- Satellites get knocked while people work round them. This guard protects part of a thin, painted sensor dome until launch day.
- The dome is a hemisphere of 72 mm outside radius, in 1 mm aluminium.
- Two guards sit on each of two domes, in different places and directions. They are taped on and pulled off by hand, without tools.
- Nobody may overlook one before launch.
- It must not scratch the paint or load the dome at a few points.
- Indoor use only. Needed: 8 a year.

A guard that fits the dome all over spreads a knock and doesn't rock, so the inside is a sphere of 72.1 mm radius, 0.1 mm larger than the dome. The outside radius is 75 mm, which gives a 2.9 mm shell.

Eight doubly curved pieces a year don't pay for a mould. Sintered PA12 gives the shape directly and can be dyed red so that it stands out on the dome. It is softer than the dome's aluminium, but that doesn't save the paint: as sintered, its face is grainy and can scuff it. Each guard is therefore vapour-smoothed after dyeing, before it goes on a dome.

In plan it is an oval of 58 x 30 mm. The round ends have no corners to catch a sleeve, and the size suits finger and thumb. The inner rim is rounded to 0.5 mm: left as cut, it is a sharp edge of about 66 degrees at the ends, and can dig into the paint as the guard is tilted off. Two 5 mm studs stand 2.5 mm proud near one end.

The part in build123d (millimetres):

```python
"""Dome cover. An oval guard, taped on the dome until launch; the dome's centre is the origin. Sintered in PA12, dyed red, then vapour-smoothed."""

import math
from build123d import *

DOME_R = 72
COVER_LENGTH, COVER_WIDTH, COVER_STUDS = 58, 30, (-20, -11)
ON_BASE = (Align.CENTER, Align.CENTER, Align.MIN)

with BuildPart() as part:
    Sphere(DOME_R + 3, rotation=(90, 0, 90))
    Sphere(DOME_R + 0.1, rotation=(90, 0, 90), mode=Mode.SUBTRACT)
    with BuildSketch():
        SlotOverall(COVER_LENGTH, COVER_WIDTH)
    extrude(amount=2 * DOME_R, mode=Mode.INTERSECT)
    with Locations(*[Rot(0, math.degrees(x / DOME_R), 0) * Pos(0, 0, DOME_R + 2) for x in COVER_STUDS]):
        Cylinder(2.5, 3.5, align=ON_BASE)
    fillet([e for e in part.edges() if (e @ 0.5).length < DOME_R + 0.2], 0.5)  # the inner rim, which would dig into the paint

result = part.part
```
